Behind a robot's vertical axis, the flat top of its base has a channel with a sliding end stop, and a hand hole of 72 × 186 mm centred 322 mm behind the axis. The part covers both and keeps the slider in. The slider's centre runs across, 246 mm behind the axis, up to 84 mm each way in a crash. It is 41.6 mm wide below the base's top and 32 mm above it, and 46 mm long. Six M8 threads lie at 213, 276.5 and 345 mm behind the axis, 108, 25 and 108 mm to either side. A round recess of 217 mm radius lies in front. The turning column passes 18 mm above the base's top. 800 a year.

Height is the tight limit. With 8 mm plate and M8 socket heads, which are 8 mm high, the cover fills 16 of the 18 mm and leaves 2 mm under the column.

It is laser-cut from S355, with no other work but paint. The slot is 33 mm wide, so the slider's upper part passes with 0.5 mm on each side, while its 41.6 mm body is caught under both edges. The slider's 46 plus 84 mm each way make 214 mm, and a slot of that length would leave no gap at its ends. The cover can shift 0.5 mm on its screws in their 9 mm holes, so the slider could then strike it at the end of a full crash. The slot is therefore 218 mm long, 2 mm more at each end. At least 1.5 mm of that is left when the cover has shifted, so that it never takes the blow. The front edge is an arc of 219 mm radius that follows the recess. The rear edge is an arc of 380 mm radius, and with a width of 244 mm the plate covers the hand hole all round.

The part in FreeCAD (millimetres):

```python
"""Base cover."""

import math

import FreeCAD as App
import Part
from FreeCAD import Vector

CLEARANCE = {3: 3.4, 4: 4.5, 5: 5.5, 6: 6.6, 8: 9, 10: 11, 12: 13.5, 16: 17.5, 24: 26}  # ISO 273, medium


class Bolts:
    """A set of socket screws: size, length, spots, and the spot of the dowel that clocks the joint."""

    def __init__(self, m, length, spots, dowel=()):
        self.m = m
        self.length = length
        self.spots = spots
        self.dowel = dowel


COVER_R, COVER_HALF, COVER_T = (219, 380), 122, 8
COVER_BOLTS = Bolts(8, 20, tuple((x, side * y) for x, y in ((-213, 108), (-276.5, 25), (-345, 108)) for side in (1, -1)))
STOP_X = -246
STOP_TRAVEL = 58
STOP_PIN = (32, 26)
STOP_LONG = 46
CRUSH_STROKE = 26
SLOT_GAP = 2  # past the slider at each end of a full crash, since the cover can shift 0.5 on its screws


def plate(flat, thickness, *holes):
    """A flat piece with round holes, each (d, spots)."""
    piece = flat.extrude(Vector(0, 0, thickness))
    for d, spots in holes:
        for x, y in spots:
            piece = piece.cut(Part.makeCylinder(d / 2, thickness, Vector(x, y, 0)))
    return piece


def clear(bolts):
    return CLEARANCE[bolts.m], bolts.spots


x_in, x_out = (-math.sqrt(r**2 - COVER_HALF**2) for r in COVER_R)
inner_top, inner_bottom = Vector(x_in, COVER_HALF, 0), Vector(x_in, -COVER_HALF, 0)
outer_top, outer_bottom = Vector(x_out, COVER_HALF, 0), Vector(x_out, -COVER_HALF, 0)
flat = Part.Face(Part.Wire([
    Part.LineSegment(inner_top, outer_top).toShape(),
    Part.Arc(outer_top, Vector(-COVER_R[1], 0, 0), outer_bottom).toShape(),
    Part.LineSegment(outer_bottom, inner_bottom).toShape(),
    Part.Arc(inner_bottom, Vector(-COVER_R[0], 0, 0), inner_top).toShape(),
]))

slot_w = STOP_PIN[0] + 1
slot_l = 2 * (STOP_TRAVEL + CRUSH_STROKE + SLOT_GAP) + STOP_LONG
slot = Part.makeBox(slot_w, slot_l, COVER_T, Vector(STOP_X - slot_w / 2, -slot_l / 2, 0))
slot = slot.makeFillet(4, [e for e in slot.Edges if e.BoundBox.ZLength > COVER_T / 2])

result = plate(flat, COVER_T, clear(COVER_BOLTS)).cut(slot)
Part.show(result)
```
